A drone of up to 8 kg lands on four of these struts at 1 m/s on level ground, so each must absorb 1 J without staying bent, and 160 are wanted a year. The strut pushes into a 9.6 mm bore, 25 mm deep, that leans outward 25 degrees from the vertical, and an M3 cross bolt holds it 11 mm inside the bore's mouth, square to the plane of the lean. The ground lies 202.5 mm below the mouth, and a ball-shaped rubber foot of 13.5 mm diameter, bored 9.2 mm to its centre, is pushed on the lower end.

A strut that leans takes the landing in bending as its foot slides outward, so it works as a spring. I saw it from 3/8 inch 7075-T6 tube with a 1.7 mm wall. The length is 241 mm: 25 in the socket and 216 down to the foot's centre.

Its second moment is 335 mm⁴, which gives about 40 N/mm vertically at the foot. One joule then means √(2 x 40 x 1,000) = 283 N. The lever is 216 x sin 25° = 91 mm and the modulus 70 mm³, so the stress at the mouth is about 367 MPa. 7075 yields near 500; 6061, at about 276, would stay bent. These sums let the foot slide freely, which bends the tube most. Where the rubber grips, with friction above tan 25° = 0.47, the strut hardly bends, and the foot and the frame take a harder knock.

The only other feature is a 3.2 mm cross hole, 14 mm from the top. It enters at the sides, where this bending stress is least, and one bolt frees a damaged leg.

The part in build123d (millimetres):

```python
"""Leg. It stands upright here, with z = 0 at its top end, which lies 25 up the bore from the socket's mouth."""

import math
from functools import cache
from build123d import *

ARM_Z = 250
HUB_SHEET = 1.9
CLEAR_M3 = 3.2
HUB_GAP = 26
HUB_TOP = HUB_GAP / 2 + HUB_SHEET
LEG_D = 9.525
LEG_WALL = 1.7
LEG_LEAN = 25
SOCKET_L = 36
SOCKET_DEPTH = 25
SOCKET_BOLT = 11
FOOT_D = 13.5
FOOT_CENTRE = (ARM_Z - HUB_TOP - FOOT_D / 2) / math.cos(math.radians(LEG_LEAN))
LEG_L = round(FOOT_CENTRE - (SOCKET_L - SOCKET_DEPTH))
HANGING = (Align.CENTER, Align.CENTER, Align.MAX)


def facing(point, normal):
    """A place whose z points along the normal."""
    return Plane(origin=point, z_dir=normal).location


@cache
def make_leg():
    with BuildPart() as leg:
        Cylinder(LEG_D / 2, LEG_L, align=HANGING)
        Hole(LEG_D / 2 - LEG_WALL)
        with Locations(facing((0, 0, SOCKET_BOLT - SOCKET_DEPTH), (0, 1, 0))):
            Hole(CLEAR_M3 / 2)
    return leg.part


result = make_leg()
```
